- Makes a puppet's two eyes turn together, by joining a servo's crank to both.
- Datum: the crank's M2 pin, midway between the eyes. The crank is 34 mm long, and its pin stands behind the servo's axis.
- Each eye has an upright 2 mm steel wire, 61 mm in front of the crank pin and 31 mm to the left or right. The wires also swing at 34 mm radius.
- Motion: 25° each way, so the part shifts 14.4 mm sideways without turning.
- It passes over the servo's horn, whose screw heads reach 6.5 mm from its axis at the part's own level.
- It also passes through a bulkhead opening 104 mm wide.
- The brow gears turn above its legs. Their teeth come down to 4 mm above the crank's top face, on which the part lies.
- Peak force at the pin: 5.3 N.
- It should run dry and quietly. Two a year.

Three pins that swing at equal radius make a parallelogram, so one rigid piece can drive both eyes. A solid plate between the pins would sweep across the horn's screw heads. I therefore make a U: a bar through the crank pin, and a leg forward to each eye.

The legs are 8 mm wide. At full swing the inner edge of one still passes 31 − 4 − 14.4 = 12.6 mm from the servo's axis, clear of the screw heads at 6.5 mm. The outer edge reaches 49.4 mm, inside the bulkhead's 52 mm.

Acetal, 3 mm thick, slides on steel pins without oil. Lying flat on the crank, it passes 4 − 3 = 1 mm under the brow gears, so it must not be made thicker. Half the 5.3 N on a 61 mm leg bends it to about 5 MPa, which is little for this plastic.

The outline is laser-cut. The three holes are drilled to 2.25 mm afterwards, because their fit decides how much the eyes rattle.

CAD program (CadQuery, mm):

```python
"""Eye link. A U round the servo; its origin is the crank pin."""

import cadquery as cq

SIDES = (-1, 1)
EYE_X = 31
EYE_Y = -45
WIRE_D = 2
LINK_T = 3
LINK_W = 8
EYE_SERVO_Y = 16

reach = EYE_SERVO_Y - EYE_Y
legs = (
    cq.Workplane("XY")
    .pushPoints([(side * EYE_X, -reach / 2) for side in SIDES])
    .slot2D(reach + LINK_W, LINK_W, 90)
    .extrude(LINK_T)
)
link = (
    cq.Workplane("XY")
    .slot2D(2 * EYE_X + LINK_W, LINK_W)
    .extrude(LINK_T)
    .union(legs)
)
punch = (
    cq.Workplane("XY")
    .pushPoints([(0, 0)] + [(side * EYE_X, -reach) for side in SIDES])
    .circle((WIRE_D + 0.25) / 2)
    .extrude(LINK_T)
)

result = link.cut(punch)
```
